- Fixed tube across a microscope's focus housing; the knobs turn on it, and their pinion tube runs inside.
- Datum: y along the axis, from the housing's middle.
- Housing: 20 mm bores at |y| 47.4 to 63.6, with lock screws.
- Pinion tube: 13 mm over its teeth, inserted from one end; its bushes have M14 x 0.75 threads, 8 long, and flanges at |y| 101.5.
- Drive wheel: 48.5 mm, axis 29.75 above, y 12 to 18. It is lowered in 11.5 further toward +y, then slid home.
- Rack: 10 wide at y 0, tooth tips 7.2 behind the axis.
- Setting rings: M20 x 1, |y| 77 to 86; they may screw inward by 0.4 at most. A nut with the same thread ends at y −90.7.
- Washers between |y| 86 and 91 must not turn; their keys are 3.7 wide.
- Knob hubs: bore 17, |y| 91 to 100.5, pressed outward with up to 82 N.
- 600 a year.

One tube serves as seat, bearing and thread carrier, so everything on the knob axis is in line. It starts as ground brass tube of 20 mm, whose outside is the seat in the housing. Free-cutting brass suits its four threads and its ends, which are only 1.5 mm thick over the bushes' threads.

The bore of 13.25 mm lets the pinion tube's teeth pass. Outside, the diameters step down toward each end, so the parts go on in order: M20 x 1, then a journal of 16.96 mm for the hub. Behind the thread's relief, a shoulder at |y| 76.6 stops an undone ring after 0.4 mm.

A window on top runs from y 10 to 31. The wheel needs only 12 to 18 in use, but enters at 23.5 to 29.5. A notch 13 mm wide at the rear clears the rack's tips by 1.2 mm.

The keyways are 4 mm wide. Their floor lies just above the journal, so the washers' keys slide in from the end.

CAD program (FreeCAD, mm):

```python
"""Focus sleeve. Fixed in the housing, with a window at the mesh and a keyway for the washer behind each ring; M20 x 1 for the rings, M14 x 0.75 for the bushes.
Here z runs along the axis, as the datum's y does; x points to the front and y down"""

import FreeCAD as App
import Part
from FreeCAD import Vector

SIDES = (-1, 1)
FINE_PITCH, RING_PITCH = 0.75, 1  # of the bushes; of the setting rings
RING_S = 77
RING_WEB = 9
HUB_S = 91
JOURNAL_D = 17
SLEEVE_D = 20
SLEEVE_S = 101.5
SLEEVE_SEAT_S = RING_S - 0.4
KEY_W = 4
KEY_FLOOR = 8.6
RING_FACE = RING_S + RING_WEB
WHEEL_Y = 12
RACK_W = 10
BUSH_THREAD = 14
BUSH_L = 8
SLEEVE_WINDOW = (-SLEEVE_D / 2, SLEEVE_D / 2, -SLEEVE_D / 2, -4, WHEEL_Y - 2, WHEEL_Y + 19)
SLEEVE_NOTCH = (-SLEEVE_D / 2, -6, -SLEEVE_D / 2, SLEEVE_D / 2, -RACK_W / 2 - 1.5, RACK_W / 2 + 1.5)
SLEEVE_KEYWAYS = [(end * RING_FACE, end * (HUB_S + KEY_W)) for end in SIDES]


def both_sides(points):
    """An outline from its half at v > 0."""
    return [*points, *[(u, -v) for u, v in reversed(points)]]


def block(x0, x1, y0, y1, z0, z1):
    return Part.makeBox(x1 - x0, y1 - y0, z1 - z0, Vector(x0, y0, z0))


def turned(profile):
    """Revolves (r, z) points about z."""
    points = [Vector(r, 0, z) for r, z in profile]
    face = Part.Face(Part.makePolygon(points + points[:1]))
    return face.revolve(Vector(0, 0, 0), Vector(0, 0, 1), 360)


def threaded_end(d, pitch, tip, shoulder):
    """The profile of an outside thread, from its chamfered tip to the relief at its shoulder."""
    way, root = (1 if shoulder > tip else -1), d / 2 - 0.7 * pitch
    relief = shoulder - way * 2 * pitch
    return [(root, tip), (d / 2, tip + way * 0.7 * pitch), (d / 2, relief), (root, relief), (root, shoulder)]


def keyway(width, v0, v1):
    """What an end mill leaves between two places of its middle."""
    r, (low, high) = width / 2, sorted((v0, v1))
    x = -KEY_FLOOR
    a, b = Vector(x, -r, low), Vector(x, r, low)
    c, d = Vector(x, r, high), Vector(x, -r, high)
    wire = Part.Wire([
        Part.Arc(a, Vector(x, 0, low - r), b).toShape(),
        Part.LineSegment(b, c).toShape(),
        Part.Arc(c, Vector(x, 0, high + r), d).toShape(),
        Part.LineSegment(d, a).toShape(),
    ])
    return Part.Face(wire).extrude(Vector(-KEY_W, 0, 0))


journal, bore = JOURNAL_D / 2 - 0.02, (BUSH_THREAD - FINE_PITCH) / 2
sleeve = turned(both_sides([
    (bore, SLEEVE_S - BUSH_L - 2), (BUSH_THREAD / 2, SLEEVE_S - BUSH_L - 2), (BUSH_THREAD / 2, SLEEVE_S),
    (journal - 0.3, SLEEVE_S), (journal, SLEEVE_S - 0.3), (journal, HUB_S - 0.1),
    *threaded_end(SLEEVE_D, RING_PITCH, HUB_S - 0.1, SLEEVE_SEAT_S), (SLEEVE_D / 2, SLEEVE_SEAT_S),
]))
sleeve = sleeve.cut(block(*SLEEVE_WINDOW))
sleeve = sleeve.cut(block(*SLEEVE_NOTCH))
for ends in SLEEVE_KEYWAYS:
    sleeve = sleeve.cut(keyway(KEY_W, *ends))

result = sleeve.removeSplitter()
Part.show(result)
```
